- Tapered rear end of a drone's fuselage, which carries the removable tail.
- Datum: the tail tube's axis, at the fuselage's rear face.
- Fuselage face, a permanent joint: 128 mm wide, from 107 mm below to 60 mm above. From there to 85 mm above, the cone meets a cover that lifts off, and must not be bonded to it. Locating holes: 4.4 mm at 39 mm above; two of 5.2 mm at 57 mm to each side, 21 mm below.
- Tail tube: carbon, 25 mm outside and 24 mm inside, its front end 225 mm aft; a bung in it, 82 mm long, backs its wall and lets water through; the cone may support it to 305 mm aft. A 5 mm key stands 16 mm forward from it, 7.5 mm above the axis. An M3 lock screw enters from above, 245 mm aft.
- Cable socket 12 x 7 x 8 mm at the tube's end, 2 mm below the axis; its pins must carry no load.
- Push button, 12 mm, on top, 23 mm aft.
- Tail loads: 10 N m bending, 4.4 N m twist.
- Removed with hand tools; rain runs in along the tube.
- 40 a year.

A tail that comes off needs a sliding fit, but a sliding fit lets it rock and twist. The socket is therefore 80 mm deep with a 25.3 mm bore, and its mouth is slit over 53 mm so that an M4 screw can close it on the tube. At 600 N and a friction of 0.23 the clamp holds 2π x 0.23 x 600 x 0.0125 = 11 N m, over twice the gust's twist. The slit ends in a round, where a sharp corner would start a crack.

The cone is one piece of sintered PA12, with a 0.8 mm skin and the socket, frames and bosses inside it.

- A frame at the socket's front end passes the tube's side load to the skin; another stands halfway between it and the fuselage.
- Three 4 mm pegs place the cone for bonding. Only the top one fits closely, so they don't fight each other.
- The cable socket's pocket is 1 mm wider all round, for foam tape in which it floats.
- Three drains of 2.5 mm sit at the low points. The last goes through the underside 228 mm aft, right behind the frame at the socket's front end: without it, water could stand 11 mm deep there before it reached the frame's lower hole.

The part in FreeCAD (millimetres):

```python
"""Tail cone. x runs to port, y aft and z up; the brief's datum lies at y = 285, z = 161."""

import math
import FreeCAD as App
import Part
from FreeCAD import Vector

GLUE = 0.3  # play across a bonded or sliding seat in a sintered piece
FAR = 600  # a cut that goes right through
M3_CLEAR = 3.4
M4_CLEAR = 4.5
INSERT_LENGTH = {3: 6, 4: 8, 5: 8}
PEG_D = 4
TAIL_Z = 161
TUBE_D = 25
TUBE_BORE = 24
TUBE_FROM = 510
TAIL_LOCK_Y = 530
TAIL_LOCK_SEAT = 183
CLAMP_Y, CLAMP_LEAN, CLAMP_HEIGHT, CLAMP_BOSS_D, CLAMP_ENDS = 568, 30, 16.5, 10, (-9.5, 7)
CLAMP_SLIT, CLAMP_SLIT_FROM, CLAMP_WASHER = 2, 538, (9, 4.3, 0.8)
CUSHION = 1  # foam tape in which the tail's signal socket floats, so that its pins carry no load
TAIL_KEY_D = 5
TAIL_KEY_Z = TAIL_Z + 7.5
HULL_ROWS = [
    (-152, 2, 49, 55, 2, 2, 52),
    (-146, 11, 43, 76, 2, 2, 54),
    (-132, 22, 36, 114, 2.1, 2, 58),
    (-110, 35, 25, 157, 2.2, 2, 68),
    (-80, 48, 9, 196, 2.3, 2, 82),
    (-46, 58, 0, 223, 2.4, 2.1, 95),
    (-15, 63, 14, 239, 2.5, 2.6, 105),
    (25, 66, 38, 252, 2.5, 3.4, 112),
    (100, 70, 41, 261, 2.6, 4.2, 118),
    (200, 72, 41, 259, 2.6, 4.2, 125),
    (270, 66, 51, 249, 2.6, 3.8, 132),
    (350, 53, 73, 233, 2.4, 3.2, 142),
    (450, 36, 103, 209, 2.2, 2.6, 151),
    (540, 22, 131, 187, 2, 2.2, 158),
    (590, 14, 147, 175, 2, 2, TAIL_Z),
]
HULL_WALL = 0.9
FAIRING_WALL = 0.8
FRAME = 1.2
FRAME_RING = 7
CONE_SEAM = 285
CONE_END = 590
DRAIN_D = 2.5
CONE_DRAIN_YS = (288.5, 403, 513)  # at the low points, right behind each frame
SHELF_Z = 195
CONE_PEGS = [(-57, 140), (57, 140), (0, 200)]
BUTTON_Y, BUTTON_Z, BUTTON_LEAN, BUTTON_D = 308, 241, -11.5, 12
SIGNAL_PLUG_SIZE = (12, 7, 8)


def slab(x0, x1, y0, y1, z0, z1):
    return Part.makeBox(x1 - x0, y1 - y0, z1 - z0, Vector(x0, y0, z0))


def rod(start, end, d):
    way = Vector(end) - Vector(start)
    return Part.makeCylinder(d / 2, way.Length, Vector(start), way)


def placed(place, shape):
    return shape.transformed(place.toMatrix())


def steps(first, last, count):
    return [first + (last - first) * k / (count - 1) for k in range(count)]


def last_at(values, at):
    """The index of the last of the rising values that is not above at."""
    return sum(value <= at for value in values) - 1


def row_at(rows, at):
    """The row at any station, on curves that pass through the given rows and never overshoot them."""
    rates = [[(v - u) / (b[0] - a[0]) for u, v in zip(a, b)] for a, b in zip(rows, rows[1:])]
    slopes = [rates[0], *([2 * p * q / (p + q) if p * q > 0 else 0 for p, q in zip(a, b)] for a, b in zip(rates, rates[1:])), rates[-1]]
    k = min(max(last_at([row[0] for row in rows], at), 0), len(rows) - 2)
    span = rows[k + 1][0] - rows[k][0]
    t = (at - rows[k][0]) / span
    return tuple((1 + 2 * t) * (1 - t) ** 2 * a + t * t * (3 - 2 * t) * b + span * t * (1 - t) * ((1 - t) * p - t * q)
                 for a, b, p, q in zip(rows[k], rows[k + 1], slopes[k], slopes[k + 1]))


def curve(points, ways):
    """A cubic spline with its knots at the points, one unit apart; ways are its derivatives at the ends."""
    count = len(points)
    legs = [ways[0], *(b - a for a, b in zip(points, points[1:])), ways[1]]
    # Second derivatives at the points, divided by 6
    bends = [b - a for a, b in zip(legs, legs[1:])]
    pivots = [2.0] + [4.0] * (count - 2) + [2.0]
    for k in range(1, count):
        bends[k] = bends[k] - bends[k - 1] * (1 / pivots[k - 1])
        pivots[k] -= 1 / pivots[k - 1]
    bends[-1] = bends[-1] * (1 / pivots[-1])
    for k in reversed(range(count - 1)):
        bends[k] = (bends[k] - bends[k + 1]) * (1 / pivots[k])
    poles = [points[0], points[0] + ways[0] * (1 / 3),
             *(p - bend for p, bend in zip(points[1:-1], bends[1:-1])),
             points[-1] - ways[1] * (1 / 3), points[-1]]
    spline = Part.BSplineCurve()
    spline.buildFromPolesMultsKnots(poles, [4] + [1] * (count - 2) + [4], [float(k) for k in range(count)], False, 3)
    return spline.toShape()


def hull_half(y):
    """Points on the port half of the fuselage's section, evenly spaced from top to bottom."""
    _, half, z0, z1, above, below, mid = row_at(HULL_ROWS, y)
    fine = []
    for turn in steps(math.pi / 2, -math.pi / 2, 241):
        high, power = (z1 - mid, above) if turn > 0 else (mid - z0, below)
        reach = (abs(math.cos(turn)) ** power + abs(math.sin(turn)) ** power) ** (-1 / power)
        fine.append(Vector(half * reach * math.cos(turn), y, mid + high * reach * math.sin(turn)))
    # Tight corners count as extra length, so that they get more points
    bends = [0, *(math.degrees((b - a).getAngle(c - b)) for a, b, c in zip(fine, fine[1:], fine[2:]))]
    run = [0]
    for a, b, bend in zip(fine, fine[1:], bends):
        run.append(run[-1] + (b - a).Length + bend * half / 100)
    spots = [(last_at(run, s), s) for s in steps(0, run[-1], 21)[1:-1]]
    return [fine[0], *(fine[i] + (fine[i + 1] - fine[i]) * ((s - run[i]) / (run[i + 1] - run[i])) for i, s in spots), fine[-1]]


def hull_section(y, wall=0, square=True):
    """The fuselage's outline at y, set in by wall: square to the skin, or else within the section."""
    points = hull_half(y)
    if wall:
        beside = [Vector(-points[1].x, y, points[1].z), *points, Vector(-points[-2].x, y, points[-2].z)]
        inward = [Vector(b.z - a.z, 0, a.x - b.x).normalize() for a, b in zip(beside, beside[2:])]
        slopes = [(behind - p).dot(n) / 0.2 if square else 0 for p, behind, n in zip(points, hull_half(y + 0.2), inward)]
        points = [p + n * (wall * math.hypot(1, slope)) for p, n, slope in zip(points, inward, slopes)]
    ways = [Vector((points[1] - points[0]).Length, 0, 0), Vector(-(points[-1] - points[-2]).Length, 0, 0)]
    return Part.Wire([curve(points, ways), curve([Vector(-p.x, y, p.z) for p in points[::-1]], ways[::-1])])


def hull(stations, wall=0):
    return Part.makeLoft([hull_section(y, wall) for y in stations], True, False, False, 8)


def frame_windows(y, webs=(), ring=FRAME_RING):
    """What is open in the frame at y: all inside its ring, but for level webs (from z, to z)."""
    face = Part.Face(hull_section(y, ring, square=False))
    windows = face.extrude(Vector(0, FRAME * 1.5, 0)).fuse(face.extrude(Vector(0, -FRAME * 1.5, 0)))
    if webs:
        windows = windows.cut([slab(-FAR, FAR, y - 5, y + 5, low, high) for low, high in webs])
    return windows


def frame(y, webs=(), ring=FRAME_RING):
    return slab(-100, 100, y - FRAME / 2, y + FRAME / 2, 0, 300).cut(frame_windows(y, webs, ring))


def drain(x, y, z):
    return rod((x, y, z - 8), (x, y, z + 8), DRAIN_D)


def insert_hole(size):
    """For a heat-set insert at z = 0, with room for the screw's tip."""
    return rod((0, 0, 0), (0, 0, -INSERT_LENGTH[size] - 1.5), size + 1)


def plug_pocket(size, play=GLUE):
    """A bonded plug's pocket below z = 0, with a shoulder, and a way for its leads."""
    width, length, depth = size
    x, y = (width + play) / 2, (length + play) / 2
    pocket = slab(-x, x, -y, y, -depth, 0)
    x, y = (width - 2) / 2, (length - 2) / 2
    return pocket.fuse(slab(-x, x, -y, y, -depth - 4, 0)).removeSplitter()


TAIL_CLAMP = App.Placement(Vector(0, CLAMP_Y, TAIL_Z), App.Rotation(Vector(0, 1, 0), CLAMP_LEAN))  # z runs through the slit
CLAMP_INSERT, CLAMP_SEAT = (
    TAIL_CLAMP * App.Placement(Vector(x, 0, CLAMP_HEIGHT), App.Rotation(Vector(0, 1, 0), math.copysign(90, x)))
    for x in CLAMP_ENDS)
TAIL_PLUG = App.Placement(Vector(0, TUBE_FROM, TAIL_Z - 2), App.Rotation(Vector(1, 0, 0), -90))  # z points aft
BUTTON = App.Placement(Vector(0, BUTTON_Y, BUTTON_Z), App.Rotation(Vector(1, 0, 0), BUTTON_LEAN))


def clamp_slit(wall=0):
    """It ends in a round, so that no crack starts there."""
    r = CLAMP_SLIT / 2 + wall
    y0, y1 = CLAMP_SLIT_FROM - CLAMP_Y, CONE_END - CLAMP_Y + 10
    end = Part.Arc(Vector(-r, y0, 0), Vector(0, y0 - r, 0), Vector(r, y0, 0)).toShape()
    sides = Part.makePolygon([Vector(r, y0, 0), Vector(r, y1, 0), Vector(-r, y1, 0), Vector(-r, y0, 0)])
    return placed(TAIL_CLAMP, Part.Face(Part.Wire([end, sides])).extrude(Vector(0, 0, 40)))


def tube_drain(first, last):
    """Water from the tail tube's floor passes through the bung and the socket's end, into the cone."""
    r = DRAIN_D / 2
    mid = TAIL_Z - TUBE_BORE / 2 + 1.5
    low, high = mid - 2 + r, mid + 2 - r
    outline = Part.Wire([
        Part.Arc(Vector(-r, first, high), Vector(0, first, high + r), Vector(r, first, high)).toShape(),
        Part.LineSegment(Vector(r, first, high), Vector(r, first, low)).toShape(),
        Part.Arc(Vector(r, first, low), Vector(0, first, low - r), Vector(-r, first, low)).toShape(),
        Part.LineSegment(Vector(-r, first, low), Vector(-r, first, high)).toShape(),
    ])
    return Part.Face(outline).extrude(Vector(0, last - first, 0))


room = hull(steps(CONE_SEAM + FRAME, CONE_END - 14, 10), FAIRING_WALL)
# Socket for the tail tube, on a frame
room = room.cut([frame(400, ring=5), slab(-50, 50, TUBE_FROM - FRAME, TUBE_FROM, 100, 220)])
room = room.cut(rod((0, TUBE_FROM, TAIL_Z), (0, CONE_END, TAIL_Z), TUBE_D + 2.6))
plug_x, plug_y = (size / 2 + CUSHION + 1.2 for size in SIGNAL_PLUG_SIZE[:2])
room = room.cut(placed(TAIL_PLUG, slab(-plug_x, plug_x, -plug_y, plug_y, -SIGNAL_PLUG_SIZE[2] - 2.6, 0)))
room = room.cut([
    clamp_slit(HULL_WALL),
    placed(TAIL_CLAMP, slab(-20, 20, -CLAMP_BOSS_D / 2 - 1, CONE_END - CLAMP_Y, CLAMP_HEIGHT - CLAMP_BOSS_D / 2 - 1, 40)),
])  # the clamp's cheeks
room = room.cut(rod((0, TUBE_FROM - 6, TAIL_KEY_Z), (0, TUBE_FROM, TAIL_KEY_Z), TAIL_KEY_D + 4))
room = room.cut(rod((0, TAIL_LOCK_Y, TAIL_Z), (0, TAIL_LOCK_Y, TAIL_Z + 40), 2 * 4.8))
room = room.cut(placed(BUTTON, rod((0, 0, -3), (0, 0, 3), BUTTON_D + 6)))
room = room.fuse([rod((0, TUBE_FROM - 3, TAIL_Z + z), (0, TUBE_FROM + 3, TAIL_Z + z), 7) for z in (-24, 23)])  # powder leaves here

part = hull(steps(CONE_SEAM, CONE_END, 10))
part = part.cut(room)
part = part.cut(frame_windows(CONE_SEAM, [(SHELF_Z, SHELF_Z + 10), (CONE_PEGS[0][1] - 5, CONE_PEGS[0][1] + 5)]))
part = part.fuse([rod((x, CONE_SEAM, z), (x, CONE_SEAM - 3, z), PEG_D) for x, z in CONE_PEGS])
part = part.fuse(rod(CLAMP_INSERT.Base, CLAMP_SEAT.Base, CLAMP_BOSS_D))
part = part.cut([rod((0, TUBE_FROM, TAIL_Z), (0, CONE_END + 1, TAIL_Z), TUBE_D + GLUE), clamp_slit()])
part = part.cut(placed(CLAMP_SEAT, rod((0, 0, 0), (0, 0, 15), CLAMP_WASHER[0] + 0.4)))
part = part.cut(placed(CLAMP_SEAT, rod((0, 0, 0), (0, 0, -CLAMP_ENDS[1]), M4_CLEAR)))
part = part.cut(placed(CLAMP_INSERT, rod((0, 0, 0), (0, 0, 15), 2 * 3.2)))
part = part.cut(placed(CLAMP_INSERT, insert_hole(4)))
part = part.cut(tube_drain(TUBE_FROM - FRAME - 1, TUBE_FROM + 1))
# Countersunk hole for the key
key_sink = TAIL_KEY_D / 2 + 0.8
part = part.cut(rod((0, TUBE_FROM, TAIL_KEY_Z), (0, TUBE_FROM - 7, TAIL_KEY_Z), TAIL_KEY_D + GLUE))
part = part.cut(Part.makeCone(key_sink, 0, key_sink, Vector(0, TUBE_FROM, TAIL_KEY_Z), Vector(0, -1, 0)))
part = part.cut([drain(0, y, row_at(HULL_ROWS, y)[2] - 4) for y in CONE_DRAIN_YS])
part = part.cut(placed(TAIL_PLUG, plug_pocket(SIGNAL_PLUG_SIZE, 2 * CUSHION)))
part = part.cut(rod((0, TAIL_LOCK_Y, TAIL_LOCK_SEAT), (0, TAIL_LOCK_Y, TAIL_LOCK_SEAT - 14), M3_CLEAR))
part = part.cut(rod((0, TAIL_LOCK_Y, TAIL_LOCK_SEAT), (0, TAIL_LOCK_Y, TAIL_LOCK_SEAT + 20), 2 * 3.2))
part = part.cut(placed(BUTTON, rod((0, 0, -5), (0, 0, 5), BUTTON_D + GLUE)))
part = part.cut(placed(BUTTON, rod((0, 0, 0), (0, 0, 5), BUTTON_D + 2.6)))

result = part.removeSplitter()
Part.show(result)
```
